- Holds the lid of a contactor's arc chambers down against the arcs' gas. A fitter must be able to take it off by hand, without a tool.
- Heights are from the lid's top face, which is flush with the housing's rim.
- The lid is 63.6 mm wide. In the middle of each side it has a notch 5.4 mm wide and 2.5 mm deep.
- Below each notch a groove, 6 mm wide at the rim, runs 20.5 mm down the inside of the housing's wall. The groove floors are 64 mm apart at the rim.
- Each groove has a barb 1.8 mm wide. It starts 12.5 mm down, and its catching face is 16 mm down. The barbs' tips are 62.4 mm apart.
- Gas vents begin 8.25 mm from the middle line on either side.
- An insulated guard panel lies 8.5 mm above the rim.
- Outdoor box, rainproof but not sealed, -30 to 40 °C, for 20 years.
- One per switch, 3,000 a year.

One springy strap can do both jobs, holding and releasing. It is full-hard 301 stainless strip, 5 x 0.5 mm, cut flat and then formed. Stainless needs no coating on its cut edges in damp air.

The strap crosses the lid between the vents and turns down through the notches with a 2 mm inside radius, which their 2.5 mm depth just takes. Once fitted, the legs' outer faces are 63.6 mm apart, and the legs end 19 mm down, clear of the grooves' ends. An eye in each leg, 2.2 x 4.2 mm, takes the barb with 0.2 mm on each side. Its lower edge lies just below the catching face, so the lid can barely lift.

To let go, each leg must move in by (63.6 - 62.4) / 2 = 0.6 mm. A loop in the middle of the strap does this when it is pinched by 1.2 mm. On a flat strap the loop would stand 7 mm above the rim, 1.5 mm from the guard.

The legs must also press outward. The gas lifts the strap at the notches' edges, 2.25 mm inside the legs, which swings them inward: with bends of 90°, and but for friction on the barbs, about 9 N on the lid would free them. The bend above each leg is therefore formed to 94°, so that the free legs stand 1.1 mm further out at the eyes. That raises the 9 N to about 25 N. The fitted strap bows up by 0.9 mm, which leaves 0.6 mm to the guard, and the pinch takes up to about 50 N. This stresses the strip to about 800 MPa, which is why it is full hard, with a yield strength of 965 MPa. The free legs' ends are 66.3 mm apart, so the fitter also pinches the loop to start them in the grooves. The gas's force is not known, so the hold against it is still unproven.

The model, in CadQuery:

```python
"""Cover clip. A spring strap; the eye in each leg snaps over a barb of the pole housing, and lets go when the loop is pinched. The lid's top face is at z = 100. Drawn free: the grooves press the legs upright."""

import cadquery as cq

CASE_X = 35
CASE_RIM = 100
ARC_COVER_W = 63.6
CLIP_W = 5
CLIP_STRIP = 0.5
CLIP_R = 2
CLIP_LOOP = (6, 6.5)
CLIP_END_Z = 81
CLIP_LEAN = 0.07  # of the free legs, outward for each mm down: their bends are 94 degrees
CLIP_EYE_W = 2.2
CLIP_EYE_Z = (83.8, 88)


def clip_block(inset, corner_r, loop_foot_r):
    """A solid block with the outline of the clip, set in from its outer face."""
    loop_w, loop_h = CLIP_LOOP
    x, z = ARC_COVER_W / 2 - inset * (1 - CLIP_LEAN), CASE_RIM + CLIP_STRIP - inset
    end_x = x + (z - CLIP_END_Z) * CLIP_LEAN
    loop_x = (loop_w + CLIP_STRIP) / 2 - inset
    right = [(end_x, CLIP_END_Z), (x, z), (loop_x, z), (loop_x, z + loop_h)]
    left = [(-px, pz) for px, pz in reversed(right)]
    loop_foot = cq.selectors.BoxSelector((-loop_w, -CLIP_W, z - 1), (loop_w, CLIP_W, z + 1))
    return (
        cq.Workplane("XZ")
        .polyline(right + left)
        .close()
        .extrude(CLIP_W / 2, both=True)
        .edges("|Y and (not <Z)")
        .edges(">X or <X or >Z")
        .fillet(corner_r)
        .edges("|Y")
        .edges(loop_foot)
        .fillet(loop_foot_r)
    )


# The strap, with the inside radius CLIP_R at every bend
clip = clip_block(0, CLIP_R + CLIP_STRIP, CLIP_R).cut(
    clip_block(CLIP_STRIP, CLIP_R, CLIP_R + CLIP_STRIP)
)

# The eyes in both legs
eyes = cq.Workplane("XY").box(2 * CASE_X, CLIP_EYE_W, CLIP_EYE_Z[1] - CLIP_EYE_Z[0])
clip = clip.cut(eyes.translate((0, 0, sum(CLIP_EYE_Z) / 2)))

result = clip
```
